An oven door of about 8 kg hangs between the arms of a swinging yoke on two upright pins, and each pin needs a bearing support on the door; that makes 800 a year. From the pin's axis, the door frame's flat seat lies 43 mm behind, with two M5 threads 24 mm to either side, and the door's sheet cover stands 27 to 28 mm behind, with a notch 31 mm wide and 18 mm high for the support to pass. The bearing is a flanged bronze bush, 10.04 mm outside for a press fit and 11.8 mm long, with a 16 mm flange that faces the yoke arm. Clamping pushes each support toward the frame with 1.2 kN; when the door is open, the lower one carries its weight.

The clamp load runs straight from pin to frame, so the block is a short post on a wide foot: an inverted T laser cut from S235 plate, then milled on the foot, drilled and reamed, and blackened.

The post is 26 mm wide and 12 mm thick. It passes the cover's notch with 2.5 mm on each side and carries 1,200 / (26 x 12) = 4 MPa. A reamed 10 mm seat runs through the full 12 mm and holds the bush; 8 mm of steel remains on either side and 8.5 mm in front.

The foot is 64 mm wide and 8 mm thick. Its front lies 35 mm behind the axis, so 5 mm high screw heads still clear the back of the cover by 2 mm. The 5.5 mm holes at 24 mm leave those heads clear of the 5.5 mm fillets between post and foot.

The part in CadQuery (millimetres):

```python
"""Pivot block."""

import cadquery as cq

CLEAR = {3: 3.4, 4: 4.5, 5: 5.5, 8: 9}
SKIN = 1
RIM_Y = 6
FRAME_T = 40
STEP_DEPTH = 15
GASKET_H = 10
GROOVE_DEPTH = 6.5
SQUEEZE = 1.5  # 15% by the clamp, as drawn; the 10 kN of full vacuum make it 27%
FRAME_Y = RIM_Y + SQUEEZE - GASKET_H + GROOVE_DEPTH - FRAME_T
BAR_W = 25
PIVOT_Y = -64
BUSH_SEAT = 10
BLOCK_W = 26
BLOCK_T = 12
BLOCK_FOOT, BLOCK_FOOT_T, BLOCK_R, BLOCK_SCREWS = 64, 8, 5.5, (-24, 24)
BLOCK_NOSE, BLOCK_BACK = BAR_W / 2 + SKIN, FRAME_Y + STEP_DEPTH - PIVOT_Y

foot = cq.Workplane("XY", origin=(0, BLOCK_BACK - BLOCK_FOOT_T, -BLOCK_T)).box(
    BLOCK_FOOT, BLOCK_FOOT_T, BLOCK_T, centered=(True, False, False)
)

result = (
    cq.Workplane("XY", origin=(0, -BLOCK_NOSE, -BLOCK_T))
    .box(BLOCK_W, BLOCK_NOSE + BLOCK_BACK, BLOCK_T, centered=(True, False, False))
    .union(foot)
    .edges("|Z")
    .edges(cq.selectors.BoxSelector((-BLOCK_W, 0, -BLOCK_T), (BLOCK_W, BLOCK_BACK, 0)))
    .fillet(BLOCK_R)
    .faces(">Z")
    .workplane(origin=(0, 0, 0))
    .hole(BUSH_SEAT)
    .faces(">Y")
    .workplane(origin=(0, BLOCK_BACK, -BLOCK_T / 2))
    .pushPoints([(x, 0) for x in BLOCK_SCREWS])
    .hole(CLEAR[5])
)
```
